A feed roller 76 mm across and 30 mm wide has a rubber tyre cured on at about 160 °C, and this part is what the tyre sits on, 12,000 a year. Measured from the roller's middle plane, a steel sprocket's nose, 21 mm across with two flats 18 mm apart, reaches in from +29.5 to +2.5 mm and drives it; beyond that a fixed 10 mm axle runs on to a retaining washer at −15.4 mm. The sprocket's chain runs round the nose from +21.5 mm outward. The roller is pressed on the board with up to 138 N, turns at about 50 rpm and passes up to 4.2 Nm.

The curing heat rules out ABS, so I mould it in nylon with 30 % glass. The rim is 58 mm across, which leaves 9 mm of rubber. The mould parts at the rim's middle, and the rim falls away by one degree to each side.

A solid hub would sink and cool slowly. Instead a 2.8 mm rim and a 2.8 mm middle web are joined to the core by six spokes of 1.8 mm.

The drive needs no screws: a socket with two flats slips over the sprocket's nose with 0.2 mm of play all round at its floor, which the draft opens to 0.36 mm at its mouth. It stands out to +20.5 mm, for more length on the flats, and ends 1 mm short of the chain. At its floor, 2.3 mm from the middle, the nose stops. From there a thin tube with a bore of 10.6 mm, narrowing slightly, runs on the axle to the far face and steadies the roller.

CAD program (CadQuery, mm):

```python
"""Roller hub. z from the roller's middle; the sprocket's hub drives it by two flats, and its far end runs on the axle."""

import math
import cadquery as cq

DRAFT = 1.5
BOX_DRAFT = 1
BOX_SLOPE = math.tan(math.radians(BOX_DRAFT))
DOG_D, DOG_FLATS, DOG_Z, DOG_L = 21, 18, -30.5, 27  # the hub of a roller's sprocket; DOG_Z and ROLLER_Z count from the wall of the feeder's case, not from the roller's middle
ROLLER_W = 30
ROLLER_Z = -60
RIM_D = 58
HUB_NOSE, HUB_FLOOR = 20.5, DOG_Z - DOG_L - ROLLER_Z - 0.2
AXLE_D = 10


def post(d, z0, z1, draft=DRAFT):
    """A round boss or pocket, d across at z0 and narrowing toward z1."""
    h = abs(z1 - z0)
    up = cq.Vector(0, 0, 1 if z1 > z0 else -1)
    cone = cq.Solid.makeCone(d / 2, d / 2 - h * math.tan(math.radians(draft)), h, cq.Vector(0, 0, z0), up)
    return cq.Workplane(obj=cone)


def rim_profile():
    r, half = RIM_D / 2, ROLLER_W / 2
    return [(r - half * BOX_SLOPE, -half), (r, 0), (r - half * BOX_SLOPE, half)]


half = ROLLER_W / 2
hub = (
    cq.Workplane("XZ")
    .polyline([(0, -half), *rim_profile(), (0, half)])
    .close()
    .revolve(360, (0, 0), (0, 1))
    .union(post(DOG_D + 6, half, HUB_NOSE))
)

cells = cq.Sketch().circle(RIM_D / 2 - 2.8).circle(DOG_D / 2 + 3, mode="s")
for angle in (0, 60, 120):
    cells = cells.rect(RIM_D, 1.8, angle=angle, mode="s")
cells = cells.vertices().fillet(1)
pockets = cq.Workplane("XY", origin=(0, 0, -half)).placeSketch(cells).extrude(half - 1.4, taper=BOX_DRAFT)
hub = hub.cut(pockets).cut(pockets.mirror("XY"))

grown = (HUB_NOSE - HUB_FLOOR) * BOX_SLOPE / 2
flats = (
    cq.Workplane(cq.Plane((0, 0, HUB_NOSE), (1, 0, 0), (0, 0, -1)))
    .rect(2 * DOG_D, DOG_FLATS + 0.4 + 2 * grown)
    .extrude(HUB_NOSE - HUB_FLOOR, taper=BOX_DRAFT / 2)
)
dog = post(DOG_D + 0.4 + 2 * grown, HUB_NOSE, HUB_FLOOR, BOX_DRAFT / 2).intersect(flats)

hub = (
    hub.cut(dog)
    .cut(post(DOG_D + 1, -half, HUB_FLOOR - 2.5, BOX_DRAFT))
    .union(post(AXLE_D + 4.8, HUB_FLOOR - 2.5, -half, BOX_DRAFT))
    .cut(post(AXLE_D + 0.6, HUB_FLOOR, -half, BOX_DRAFT / 2))
)

result = hub
```
